A range sensor looks out through the lower front of a guide robot, to find low objects. This part fills the opening in the shell and holds the sensor.

- Datum: floor under the drive axle, -y ahead, +x to the robot's left.
- Sensor: 12 mm wide, 18 mm high, 8 mm deep. Its face stands at y -298, centred on x 157, z 117, looking straight ahead. Its lenses lie on its upright middle line.
- The field, 60° wide, must pass sideways.
- Opening in the shell: 18 × 28 mm, corners of radius 7.
- The shell is 2.8 mm thick. Its outside lies at y -304 here and slopes away outward by 13° and downward by 20°.
- The visible face should follow the shell.
- 12 a year.

Since the shell slopes two ways while the sensor looks straight ahead, the insert is a small wedge with one face on each. Sintered PA12 gives both faces without a tool, and black paint hides the sensor's window.

A plug of 17.4 × 27.4 mm fills the opening with 0.3 mm all round, and ends 0.5 mm below the shell's surface. Behind it a flange of 28 × 38 mm lies against the inside of the skin, for the glue.

The sensor sits in a pocket of 12.2 × 18.2 mm. This is 10 mm deep, so 2 mm remain behind the sensor.

The window is 11 × 16 mm. On the side toward the nose the front is thicker, about 8 mm at the upper lens. A ray at 30° from that lens's middle moves 4.6 mm sideways there, inside the window's 5.5 mm.

CAD program (CadQuery, mm):

```python
"""Left nose insert."""

import math
import cadquery as cq

HULL_WALL = 2.8
BOND = 0.15  # glue line
SKIRT_ARCS = ((354, 440), (392, 387))  # the skirt's bow ahead and behind: its distance from the axle, its radius
FLARE_Z, FLARE_SLOPE, FLARE_ROUND = 64, 0.9, 8  # the lip flares out down to this height
FENDER_Z, FENDER_R, FENDER_HALF = 226, 340, 505  # both fenders are one spheroid about a line above the axle
BLEND = (90, 40)  # sharpness of the creases between prow, fenders and lip, ahead and behind
NOSE_ROWS = [(40, 270, 316, 2.2), (160, 285, 352, 2.1), (280, 302, 386, 2.0), (400, 321, 404, 1.8), (520, 322, 378, 1.5)]  # z, half width, length, fullness
TAIL_ROWS = [(40, 270, 362, 2.5), (160, 285, 390, 2.55), (280, 302, 406, 2.6), (400, 321, 410, 2.65), (520, 322, 402, 2.75)]
HULL_GRID = (24, 524, 50, 24)  # lowest and highest section, steps between them, points to a quarter
NOSE_EYE_X, NOSE_EYE_Z, NOSE_EYE = 157, 117, (18, 28, 7)  # openings for the range sensors: width, height, corner
NOSE_EYE_Y = -298
RANGE_WINDOW, RANGE_POCKET = (11, 16, 3), 10  # window: width, height, corner, to pass 60 degrees sideways; depth of the sensor's pocket
RANGE_SENSOR = (12, 18, 8)


def row_at(rows, z):
    """The row at height z, on the smooth curve through all rows."""
    weights = [math.prod((z - b[0]) / (a[0] - b[0]) for b in rows if b is not a) for a in rows]
    return [sum(w * row[k] for w, row in zip(weights, rows)) for k in range(1, len(rows[0]))]


def oval(angle, half, length, full=2):
    """Radius of an oval at an angle from the nose; fullness 2 is an ellipse."""
    a = math.radians(angle)
    return (abs(math.sin(a) / half) ** full + abs(math.cos(a) / length) ** full) ** (-1 / full)


def polar(angle, r, z):
    a = math.radians(angle)
    return cq.Vector(r * math.sin(a), -r * math.cos(a), z)


def ease(t):
    t = min(max(t, 0), 1)
    return t * t * (3 - 2 * t)


def steps(first, last, count):
    return [first + (last - first) * k / count for k in range(count + 1)]


def skirt(angle):
    length, radius = SKIRT_ARCS[abs(angle) > 90]
    a, centre = math.radians(angle), radius - length
    return math.sqrt(radius**2 - (centre * math.sin(a)) ** 2) - centre * abs(math.cos(a))


def hull(angle, z):
    """Point of the hull: prow or tail, fenders and flared lip, blended."""
    body = oval(angle, *row_at(NOSE_ROWS if abs(angle) <= 90 else TAIL_ROWS, z))
    fender = oval(angle, FENDER_HALF, FENDER_R) * math.sqrt(1 - ((z - FENDER_Z) / FENDER_R) ** 2)
    lip = max(skirt(angle) - FLARE_SLOPE * FLARE_ROUND * math.log1p(math.exp((z - FLARE_Z) / FLARE_ROUND)), 1)
    sharp = BLEND[0] + (BLEND[1] - BLEND[0]) * ease((abs(angle) - 90) / 30)
    return polar(angle, (body**sharp + fender**sharp + lip**sharp) ** (1 / sharp), z)


def normal(skin, angle, z):
    return (skin(angle + 0.5, z) - skin(angle - 0.5, z)).cross(skin(angle, z + 1) - skin(angle, z - 1)).normalized()


def under(skin, angle, z, depth):
    """The point at height z that lies so deep under the skin."""
    level = z
    for _ in range(3):
        level = z + depth * normal(skin, angle, level).z
    point = skin(angle, level) - normal(skin, angle, level) * depth
    return cq.Vector(point.x, point.y, z)


def curve(points):
    return cq.Edge.makeSpline(points, parameters=list(range(len(points))))


def half_ring(skin, z, depth, count):
    """Level section of the front half of a skin, from the right side round to the left."""
    seam = skin(90, z).y
    points = [under(skin, a, z, depth) for a in steps(0, 90, count)]
    points[-1] = cq.Vector(points[-1].x, seam, z)
    return [cq.Vector(-p.x, p.y, z) for p in points[:0:-1]] + points


def half_body(skin, depth, low, high, levels, count):
    """All that lies so deep under the front half of a skin, and 20 beyond its seam."""
    sections, beyond = [], cq.Vector(0, 20, 0)
    for z in steps(low, high, levels):
        ring = half_ring(skin, z, depth, count)
        corners = [ring[-1], ring[-1] + beyond, ring[0] + beyond, ring[0]]
        sides = [cq.Edge.makeLine(a, b) for a, b in zip(corners, corners[1:])]
        sections.append(cq.Wire.assembleEdges([curve(ring), *sides]))
    return cq.Workplane(obj=cq.Solid.makeLoft(sections))


def rounded_block(plane, width, height, corner, depth):
    return plane.rect(width, height).extrude(depth).edges("|Y").fillet(corner)


def sensor_insert(y, z):
    """Fills an opening in the hull, and holds a range sensor behind its window."""
    wide, high, corner = NOSE_EYE
    face = cq.Workplane("XZ", origin=(NOSE_EYE_X, y, z))
    back = cq.Workplane("XZ", origin=(NOSE_EYE_X, y + RANGE_POCKET, z))

    plug = rounded_block(back, wide - 0.6, high - 0.6, corner, 50).intersect(half_body(hull, 0.5, *HULL_GRID))
    pocket = back.rect(RANGE_SENSOR[0] + 0.2, RANGE_SENSOR[1] + 0.2).extrude(RANGE_POCKET)
    window = rounded_block(face, *RANGE_WINDOW, 40)
    return (
        rounded_block(back, wide + 10, high + 10, corner + 4, 50)
        .intersect(half_body(hull, HULL_WALL + BOND, *HULL_GRID))
        .union(plug)
        .cut(pocket)
        .cut(window)
    )


result = sensor_insert(NOSE_EYE_Y, NOSE_EYE_Z)
```
